- Pivot hub for the swinging wheel carriers under a pallet stacker: one in each of two roller bogies, two in the casters' rocker. 600 a year.
- Datum: middle of the pivot axis.
- Turns on a fixed 20 mm pin between two cheeks, whose inner faces are 120 mm apart.
- Runs on two bought plain bushes, 20 mm bore, 23 mm outside, 20 mm long.
- In a bogie, two 8 mm plates are fixed round it, from 37 to 45 mm either side of the middle, in 32.3 mm holes. In the rocker, a 15 mm plate is welded to its side, along the middle 110 mm.
- Worst load: 6.9 kN across the axis, in a bogie. Swing: ±5°.
- Close to the floor, in dust.

Slow swinging under 6.9 kN suits plain bushes: two of them, 20 x 20 mm each, see 8.6 MPa. The hub only has to hold them apart and in line, so I put one at each end, as far out as the cheeks allow.

It is turned from S355 bar, which welds readily to the plates. The length is 119 mm, leaving 0.5 mm at each cheek. Each end has a 23 mm seat, 20 mm deep, with a shoulder behind it for the bush. Between them the bore is 21 mm, so the pin touches nothing but the bushes.

At 32 mm outside, the wall is 4.5 mm at the seats and the hub slips into the plates' 32.3 mm holes. Those plates cross the inner ends of the seats, and the rocker's plate is welded along 15.5 mm of each seat, so welding can pull them in; in bogies and rocker alike they want a plug gauge before the bushes are pressed. All bores stay masked during painting.

The part in CadQuery (millimetres):

```python
"""Rocker boss."""

import cadquery as cq

LEG_W = 120
ROCKER_PIN, ROCKER_BUSH, ROCKER_BOSS, ROCKER_LENGTH = 20, (23, 20), 32, LEG_W - 1  # the pivots of the bogies and of the casters' rocker

seat, depth = ROCKER_BUSH
result = (
    cq.Workplane("XY")
    .cylinder(ROCKER_LENGTH, ROCKER_BOSS / 2)
    .faces(">Z").workplane()
    .cboreHole(ROCKER_PIN + 1, seat, depth)
    .faces("<Z").workplane()
    .circle(seat / 2).cutBlind(-depth)
    .faces("<Z or >Z").edges().chamfer(0.5)
)
```
